The driver of an underwater robot steers by one camera. Its housing must stay dry at 10 m. One a machine, 40 a year.

What goes in or on, measured from the housing's back:
- Camera module: 46 mm across, 44 mm long, held by two M4 screws 34 mm apart.
- Window: a toughened glass disc, 62 × 8 mm, sealed by an O-ring of 3 mm cord and 52 mm bore. A clamping ring lies on the housing's front, with four M4 screws on an 80 mm circle. A second O-ring of the same size, in a step 2 mm deep under the clamping ring, presses the glass on its bed. The glass must end 0.3 mm below that front.
- Cable: an M16 × 1.5 gland at the back.
- Bracket: two legs with inner faces 68 mm apart, each with an M5 screw. The housing tilts between them.

Crews would like a further M5 mounting point on top. It gets knocked by hoses and weed.

Everything but the mounting faces is round, so the housing is turned from 6061-T6 bar: a 72 mm body, 70 mm long, with a 92 mm flange for the clamping ring. A 48 mm bore takes the module.

The glass lies on a bed 8.3 mm deep. Water pushes it onto its O-ring and the ring inward, so the groove keeps an inner wall 2 mm thick for the ring to lean on. The groove is 4 mm wide and 2.3 mm deep.

The back is 14 mm thick because it holds the gland's thread in the middle and two blind M4 holes for the module. The bracket's M5 threads enter from the sides 8 mm from the back, in the same solid metal, so none of them opens the dry room.

Flats 2 mm deep give the 68 mm between the legs. A third flat on top has the crews' M5 thread, 8 mm from the back like the bracket's and 8 mm deep. Farther forward, over the dry room, a thread only 5 mm deep would leave 1.8 mm of wall under the drill's point. It would be 2.5 mm short of the 1.5 diameters usual in aluminium, and knocks and overlong screws would work on the thinnest spot. In the back, almost 15 mm of metal lie between the drill's point and the gland's thread.

The part in build123d (millimetres):

```python
"""Camera housing."""

import math
from build123d import *

SIDES = (-1, 1)  # left, right
PITCH = {3: 0.5, 4: 0.7, 5: 0.8, 6: 1, 8: 1.25, 10: 1.5, 12: 1.75, 16: 2}  # ISO 261 coarse
CORD_GROOVE = (4, 2.3)
SMALL = 16
LAMP = dict(body=96, flange=147, length=84, room=64, glass=118, circle=137, screws=6, screw=20, pivot=32)
CAMERA = dict(body=72, flange=92, length=70, room=48, glass=62, circle=80, screws=4, screw=12, pivot=8)
BACK_T = 14
GLASS_T = 8
FLAT = 2
MODULE_SCREW_Y = 17
CAMERA_MOUNT_Z = 8  # in the solid back, clear of the dry room
BEZEL_STEP = 2  # holds the ring that presses the glass on its bed
GLASS_BED = GLASS_T + CORD_GROOVE[1] - BEZEL_STEP


def polar(r, angle, about=(0, 0)):
    return about[0] + r * math.cos(math.radians(angle)), about[1] + r * math.sin(math.radians(angle))


def circle_of(d, count, start=0):
    return [polar(d / 2, start + 360 * k / count) for k in range(count)]


def outline(*corners, bevel=False):
    """A face through corners (x, y) or (x, y, size); the size is a radius, or with bevel a chamfer."""
    points, edges, ends = [Vector(*c[:2]) for c in corners], [], []
    for k, (corner, here) in enumerate(zip(corners, points)):
        back, on = (points[k - 1] - here).normalized(), (points[(k + 1) % len(points)] - here).normalized()
        size, half = corner[2] if len(corner) > 2 else 0, math.radians(back.get_angle(on)) / 2
        reach = size if bevel else size / math.tan(half)
        ends.append((here + back * reach, here + on * reach))
        if size:
            crown = here + (back + on).normalized() * (size / math.sin(half) - size)
            edges.append(Edge.make_line(*ends[-1]) if bevel else Edge.make_three_point_arc(ends[-1][0], crown, ends[-1][1]))
    edges += [Edge.make_line(a[1], b[0]) for a, b in zip(ends, ends[1:] + ends[:1]) if (a[1] - b[0]).length > 1e-5]
    face = Face(Wire.combine(edges, 1e-4)[0])
    return face if face.normal_at().Z > 0 else -face


def profile(*corners):
    """The half section of a turned piece: corners (r, z) or (r, z, chamfer)."""
    return Plane.XZ * outline(*corners, bevel=True)


def rod(d, z0, z1):
    return Solid.make_cylinder(d / 2, z1 - z0, Plane.XY.offset(z0))


def block(x0, x1, y0, y1, z0, z1):
    return Solid.make_box(x1 - x0, y1 - y0, z1 - z0, Plane((x0, y0, z0)))


def drilled(d, depth):
    """A blind hole down from z = 0, with the point of a 140 degree drill."""
    return Solid.revolve(profile((0, 0), (d / 2, 0), (d / 2, -depth), (0, -depth - d / 2 * math.tan(math.radians(20)))), 360, Axis.Z)


def core_drill(d, pitch=None):
    return round(d - (pitch or PITCH[d]) + 0.01, 1)


def tapped(d, depth):
    """A blind thread down from z = 0, drilled three pitches deeper."""
    return rod(d, -depth, 0) + drilled(core_drill(d), depth + 3 * PITCH[d])


def aside(x, y, z, side):
    """A place y out from the middle on that side, with its own z pointing outward."""
    return Pos(x, side * y, z) * Rot(-90 * side, 0, 0)


def window_ring(spec):
    """Bore of a window's O-rings."""
    return spec["glass"] - 10


def aperture(spec):
    """Radius of a window's opening, which leaves the groove an inner wall of 2 mm."""
    return window_ring(spec) / 2 - 2


def flat_length(spec):
    return spec["pivot"] + 12 if spec is LAMP else spec["length"] - 14


def window_housing(spec, gland):
    body, flange, length, room, glass = spec["body"] / 2, spec["flange"] / 2, spec["length"], spec["room"] / 2, spec["glass"] / 2 + 0.2
    bed, mouth = length - GLASS_BED, aperture(spec)
    flare = [(body, length - 40), (spec["circle"] / 2 - 5, length - 10)] if spec is LAMP else [(body, length - 10)]
    with BuildPart() as housing:
        revolve(profile((0, 0), (body, 0, 2), *flare, (flange, length - 10, 1), (flange, length, 0.5), (glass, length, 0.5), (glass, bed),
            (mouth, bed), *([(mouth, bed - 4), (room, length - 36)] if spec is LAMP else []), (room, BACK_T), (0, BACK_T)), Axis.Z)
        with BuildSketch(Plane.XY.offset(bed)):  # the O-ring lies against the groove's inner wall, toward which the water presses it
            Circle(window_ring(spec) / 2 + CORD_GROOVE[0])
            Circle(window_ring(spec) / 2, mode=Mode.SUBTRACT)
        extrude(amount=-CORD_GROOVE[1], mode=Mode.SUBTRACT)
        for side in SIDES:
            add(block(-body, body, *sorted((side * (body - FLAT), side * body)), 0, flat_length(spec)), mode=Mode.SUBTRACT)
            with Locations(aside(0, body - FLAT, spec["pivot"], side)):
                add(tapped(5, 8), mode=Mode.SUBTRACT)
        with Locations(*circle_of(spec["circle"], spec["screws"], 180 / spec["screws"])):
            add(rod(4, length - 10, length), mode=Mode.SUBTRACT)  # M4
        with Locations((gland, 0)):
            add(rod(SMALL, 0, BACK_T), mode=Mode.SUBTRACT)  # M16 x 1.5
        with Locations(*[(0, side * MODULE_SCREW_Y, BACK_T) for side in SIDES]):
            add(tapped(4, 8), mode=Mode.SUBTRACT)
    return housing.part


body = CAMERA["body"] / 2
with BuildPart() as housing:
    add(window_housing(CAMERA, 0))
    add(block(body - FLAT, body, -body, body, 0, flat_length(CAMERA)), mode=Mode.SUBTRACT)
    with Locations(Pos(body - FLAT, 0, CAMERA_MOUNT_Z) * Rot(0, 90, 0)):
        add(tapped(5, 8), mode=Mode.SUBTRACT)  # a second mounting thread, in the flat on top

result = housing.part
```
